- Holds a screwdriver's removable nose in a fixed plate, in five positions: 0, 45 and 90 degrees each way. Datum: the plate's front face; distances run rearward, mm.
- Plate: recess 38 across to 4, bore 32 to 14, recess 39 across to 17.
- Locking screw at 9, and 90 degrees clockwise from the nose's pin in position 0, seen from the front: its 4 mm dog point reaches within 13 mm of the axis.
- Nose: spigot 23.95 across, with a groove 22 across and 3.7 wide, centred at 21. Its face lies on the datum, with a 3 mm pin standing out 2.3 at a 15.25 radius.
- Three 4 mm balls at 21 latch the groove.
- A release collar, bore 30.1, slides over the balls from 17 to 31.
- Retaining rings for a 30 shaft, in grooves 28.6 x 1.1, start at 14 and 28.5.
- A jammed screw pulls the nose forward with 290 N.
- Needed: 300 a year.

The nose must stay on the bit's axis in all five positions, so seat and bore are turned in one chucking, from 42CrMo4.

- The 31.95 mm body turns in the plate. A 37.5 mm flange stops it from the front and a retaining ring from the rear, so it stays in when the locking screw is out.
- Five 4.1 mm holes, 45 degrees apart, take the dog point. It stops 1 mm short of the nose's spigot.
- The 24 mm bore takes the spigot. A 3.1 mm hole in the flange takes its pin, so the nose goes in only one way round.
- Ball seats are 4.1 mm from outside but only 3.9 mm at the bore, so the balls reach the groove but can't fall through when the nose is off.
- The 290 N pull passes from three balls to the ring. The groove's 0.67 mm shoulder sees about 5 MPa.

The sleeve is blackened, which hardly changes its fits.

The model, in CadQuery:

```python
"""Index sleeve."""

from math import radians, tan
import cadquery as cq

SLIP = 0.05  # comes off a shaft that slides into its bore

BASE_Z = 155
NOSE_T = 17
NOSE_BORE = 32
SLEEVE_FLANGE_D = 37.5
SLEEVE_FLANGE_T = 4
INDEX_Z, INDEX_SIDE, INDEX_ANGLES, INDEX_DOG = 164, 90, (-90, -45, 0, 45, 90), 4
SPIGOT_D = 24
HEAD_KEY_R = 15.25
COLLAR_Z = BASE_Z + NOSE_T
COLLAR_L = 14
SLEEVE_D = 30
HEAD_END_Z = COLLAR_Z + COLLAR_L
HEAD_BALL = 4
HEAD_BALL_Z = 176
HEAD_BALL_ANGLES = (0, 120, 240)
HEAD_RING_Z = 183.5
RING_GROOVE_D = 28.6
RING_GROOVE_W = 1.1
SLEEVE_RING_Z = 169

flange_r = SLEEVE_FLANGE_D / 2
nose_r = (NOSE_BORE - SLIP) / 2
sleeve_r = (SLEEVE_D - SLIP) / 2
groove_r = RING_GROOVE_D / 2
bore_r = SPIGOT_D / 2

# The front face of the sleeve, at BASE_Z, is the origin of the part
result = (
    cq.Workplane("XZ", origin=(0, 0, -BASE_Z))
    .polyline([
        (bore_r + 0.5, BASE_Z),
        (flange_r - 0.3, BASE_Z),
        (flange_r, BASE_Z + 0.3),
        (flange_r, BASE_Z + SLEEVE_FLANGE_T),
        (nose_r, BASE_Z + SLEEVE_FLANGE_T),
        (nose_r, SLEEVE_RING_Z - 0.5),
        (nose_r - 0.5, SLEEVE_RING_Z),
        (groove_r, SLEEVE_RING_Z),
        (groove_r, SLEEVE_RING_Z + RING_GROOVE_W),
        (sleeve_r, SLEEVE_RING_Z + RING_GROOVE_W),
        (sleeve_r, HEAD_RING_Z),
        (groove_r, HEAD_RING_Z),
        (groove_r, HEAD_RING_Z + RING_GROOVE_W),
        (sleeve_r, HEAD_RING_Z + RING_GROOVE_W),
        (sleeve_r, HEAD_END_Z - 0.3),
        (sleeve_r - 0.3, HEAD_END_Z),
        (bore_r, HEAD_END_Z),
        (bore_r, BASE_Z + 0.5),
    ])
    .close()
    .revolve(360, (0, 0, 0), (0, 1, 0))
)

# index holes
index_hole = (
    cq.Workplane("YZ", origin=(bore_r - 1, 0, INDEX_Z - BASE_Z))
    .circle((INDEX_DOG + 0.1) / 2)
    .extrude(NOSE_BORE / 2 + 0.5 - (bore_r - 1))
)
for a in INDEX_ANGLES:
    result = result.cut(index_hole.rotate((0, 0, 0), (0, 0, 1), INDEX_SIDE + a))

# ball seats
ball_seat = (
    cq.Workplane("YZ", origin=(SLEEVE_D / 2 - 2.6, 0, HEAD_BALL_Z - BASE_Z))
    .circle((HEAD_BALL + 0.1) / 2)
    .extrude(2.6 + 0.5)
    .union(
        cq.Workplane("YZ", origin=(bore_r - 1, 0, HEAD_BALL_Z - BASE_Z))
        .circle((HEAD_BALL - 0.1) / 2)
        .extrude(SLEEVE_D / 2 - (bore_r - 1))
    )
)
for a in HEAD_BALL_ANGLES:
    result = result.cut(ball_seat.rotate((0, 0, 0), (0, 0, 1), a))

# head key
key_r = 3.1 / 2
head_key = (
    cq.Workplane("XZ", origin=(HEAD_KEY_R, 0, 0))
    .polyline([(0, -0.5), (key_r, -0.5), (key_r, 2.5), (0, 2.5 + key_r / tan(radians(140 / 2)))])
    .close()
    .revolve(360, (0, 0, 0), (0, 1, 0))
)
result = result.cut(head_key)
```
